A hinged door in an air shower has to close against a seal. This part stands upright inside each door jamb and carries that seal. There are two to a door, 400 a year in all.

Datum: the door frame's front face, depths measured inward.
- The shut leaf's inner face lies at 40. The seal, a self-adhesive V-lip 8 wide, needs a flat face at 42.8.
- The jamb is stainless tube and ends at 70.
- The part runs from the floor to the underside of the frame's head, 1897 up.
- The jambs stand 736 apart, and at least 680 must stay clear between the two stops.
- Load: the seal's lip, 6 N a metre, and knocks from passing people.
- Wiped with isopropanol; no open pockets for dust.

Little force acts here, so the part is mainly a straight face at the right depth. Rectangular tube gives that as it comes: 20 wide, 25 deep, with a 2 mm wall.

The 25 mm depth starts at 42.8 and ends at 67.8, just inside the jamb. The 20 mm width leaves 696 between the two stops. After the 3 mm corner radii the face still has 14 mm flat for a seal of 8.

Solid bar of the same size would weigh about 7.5 kg; the tube weighs about 2.4 and needs no machining. An open angle would be lighter still, but it would leave a pocket to clean. Stainless 304 stands the wiping and welds to the jamb. Each piece is sawn square to 1897 mm, so it closes against floor and head. It has no holes, as the seal is stuck on.

The part in build123d (millimetres):

```python
"""Side stop, standing on the floor at z = 0. x is its width and y its depth, both from the middle of the tube, which lies 55.3 behind the frame's front face."""

from build123d import *

BASE, CEILING = 30, 1960
FRAME = 30
TUBE_WALL = 2
TUBE_R = 3
HEAD_GAP = 3
FRAME_H = CEILING - BASE - HEAD_GAP
HEAD_Z = BASE + FRAME_H - FRAME
STOP = (20, 25)


def box_tube(width, depth, length):
    with BuildPart() as part:
        with BuildSketch():
            RectangleRounded(width, depth, TUBE_R)
            RectangleRounded(width - 2 * TUBE_WALL, depth - 2 * TUBE_WALL, TUBE_R - TUBE_WALL, mode=Mode.SUBTRACT)
        extrude(amount=length)
    return part.part


result = box_tube(*STOP, HEAD_Z - BASE)
```
